Shutting a 250 mm vacuum passage falls to this plate, which presses a 252 × 5 mm O-ring on a flat seat, 250 to 265 mm in diameter. From the centre of its inner face, sixteen 8 × 20 mm rollers, axes level, stand 2.8 mm into it on a 216 mm circle about y = 10, every 20° except top and bottom; they move 10 mm down and push it 2 mm outward, bringing the inner face from 13.1 to 11.2 mm off the seat as the whole gate settles 0.1 mm back, while 8 mm guide pins at (0, ±60) reach 6.8 mm in, M5 screws of the return springs 5.6 mm in at (0, ±25), and an 18 mm link end with its clip dips 4.5 mm in at (0, 141). It bears 5.2 kN of air pressure from either side plus an estimated 4.3 kN of seal force, in clean vacuum at up to 120 °C; 300 a year.

The plate is a 304 disc, 270 × 11 mm, milled from a faced blank. Held at its rim, it bends at about 1.24 × 0.1 × (128.5/11)² = 17 MPa, before its pockets.

The O-ring lies in a dovetail 3.7 mm deep and stands out 1.3 mm. It clears the seat by 0.8 mm in travel and is squeezed by (1.3 − 0.2)/5 = 22% when shut. The neck, about 4.7 mm wide, keeps the 5 mm cord in. A 9 mm entry hole for the cutter also vents the groove's corners.

Each roller pocket rises from 2.8 to 0.8 mm deep: first steeply, to take up the clearance, then on a 3.5° wedge for the last 0.2 mm. It ends level, so rollers at the end of their travel are not pushed back. At worst a roller carries (5,200 + 4,300)/16 = 590 N over 20 mm, about 510 MPa of contact pressure; slight bedding in is possible.

A 22 mm notch, 5.5 mm deep, clears the link end.

CAD program (CadQuery, mm):

```python
"""Sealing plate."""

from math import cos, radians, sin, tan
import cadquery as cq

PITCH = {2: 0.4, 3: 0.5, 4: 0.7, 5: 0.8, 6: 1, 8: 1.25, 10: 1.5, 12: 1.5}
CORE = {2: 1.6, 3: 2.5, 4: 3.3, 5: 4.2, 6: 5, 8: 6.8, 10: 8.5, 12: 10.5}
GAP = 0.2
GATE_D = 270
OVERRUN = 10
GATE_T, DRIVER_T, SPREAD = 11, 10, 2
RAMP_L, WEDGE_L, WEDGE_ANGLE, CREST_R = 9, 3.5, 3.5, 30  # a ramp takes up the clearance steeply, and squeezes on its wedge
PLATE_Y = DRIVER_T / 2 + GAP
ROLLER_D, ROLLER_L, ROLLER_CIRCLE, ROLLER_PITCH = 8, 20, 216, 20  # DIN 5402
POCKET_W, POCKET_R, POCKET_DEPTH = ROLLER_L + 1, 5, ROLLER_D - PLATE_Y
NOTCH_D, NOTCH_DEPTH = 22, 5.5  # room for the lower links in the overrun
SEAL_BORE, SEAL_CORD, DOVETAIL_W, DOVETAIL_DEPTH, DOVETAIL_ANGLE, DOVETAIL_LIP_R = 252, 5, 8.5, 3.7, 60, 0.3
SEAL_R, SEAL_VENT_D = (SEAL_BORE + SEAL_CORD) / 2, 9  # the cutter's way in vents both corners of the groove
SPINE_W = 40
SPINE_ROOM = OVERRUN + 2
GATE_PINS, GATE_PIN_D, GATE_PIN_DEPTH = [(0, -60), (0, 60)], 8, 7.5
GATE_SPRINGS, GATE_THREAD = [(0, -25), (0, 25)], 7
EAR = 151


def circle_of(d, n, start=0, at=(0, 0)):
    """n places on a circle of diameter d."""
    angles = [radians(start + 360 * i / n) for i in range(n)]
    return [(at[0] + d / 2 * cos(a), at[1] + d / 2 * sin(a)) for a in angles]


ROLLERS = [at for at in circle_of(ROLLER_CIRCLE, 360 // ROLLER_PITCH, ROLLER_PITCH / 2, (0, OVERRUN))
           if abs(at[0]) > SPINE_W / 2]  # concentric with the seal when shut


def tapped(part, places, d, depth):
    """A blind thread, with its core hole, at the given places."""
    return part.pushPoints(places).cboreHole(CORE[d], d, depth, depth + 1.5 * PITCH[d])


def ramp():
    """The centre line (y, z) of a pocket, from its level land over wedge and slope to its deep end."""
    a = radians(WEDGE_ANGLE)
    crest = CREST_R * tan(a / 2)
    return (
        cq.Workplane("YZ")
        .moveTo(-SPINE_ROOM, SPREAD)
        .lineTo(-RAMP_L - crest, SPREAD)
        .tangentArcPoint((-RAMP_L + crest * cos(a), SPREAD - crest * sin(a)), relative=False)
        .lineTo(WEDGE_L - RAMP_L, SPREAD - WEDGE_L * tan(a))
        .tangentArcPoint((0, 0), relative=False)
        .wire()
        .val()
    )


def gate_plate():
    """A disc with the rollers' pockets in its inner face, at z = 0."""
    path = ramp()
    ends = [cq.Plane(origin=path.positionAt(end), xDir=(1, 0, 0), normal=path.tangentAt(end) * way)
            for end, way in ((0, -1), (1, 1))]
    pocket = cq.Workplane(ends[0]).slot2D(POCKET_W + 2 * POCKET_R, 2 * POCKET_R).sweep(path)
    x, k = POCKET_W / 2, POCKET_R * cos(radians(45))
    for end in ends:
        pocket = pocket.union(
            cq.Workplane(end)
            .moveTo(-x - POCKET_R, 0)
            .threePointArc((-x - k, k), (-x, POCKET_R))
            .lineTo(x, POCKET_R)
            .threePointArc((x + k, k), (x + POCKET_R, 0))
            .close()
            .revolve(180, (0, 0, 0), (1, 0, 0))
        )
    pockets = (
        cq.Workplane()
        .pushPoints([(x, y, POCKET_R - POCKET_DEPTH) for x, y in ROLLERS])
        .eachpoint(lambda at: pocket.val().moved(at))
    )
    return (
        cq.Workplane()
        .circle(GATE_D / 2)
        .extrude(-GATE_T)
        .cut(pockets)
        .pushPoints(GATE_PINS)
        .hole(GATE_PIN_D + GAP, GATE_PIN_DEPTH)
        .pushPoints([(0, EAR - OVERRUN)])
        .hole(NOTCH_D, NOTCH_DEPTH)
    )


def dovetail():
    """The section (r, z) of the O-ring's groove, with rounded lips."""
    w = DOVETAIL_W / 2
    mouth = w - DOVETAIL_DEPTH / tan(radians(DOVETAIL_ANGLE))
    return (
        cq.Sketch()
        .polygon([(-w, -1), (w, -1), (w, 0), (mouth, 0), (w, DOVETAIL_DEPTH),
                  (-w, DOVETAIL_DEPTH), (-mouth, 0), (-w, 0), (-w, -1)])
        .vertices(cq.selectors.BoxSelector((-mouth - 0.1, -0.1, -1), (mouth + 0.1, 0.1, 1)))
        .fillet(DOVETAIL_LIP_R)
    )


groove = (
    cq.Workplane("XZ", origin=(SEAL_R, 0, -GATE_T))
    .placeSketch(dovetail())
    .revolve(360, (-SEAL_R, 0, 0), (-SEAL_R, 1, 0))
)
vent = cq.Workplane(origin=(SEAL_R, 0, -GATE_T)).circle(SEAL_VENT_D / 2).extrude(DOVETAIL_DEPTH)

result = tapped(gate_plate(), GATE_SPRINGS, 5, GATE_THREAD).cut(groove).cut(vent)
```
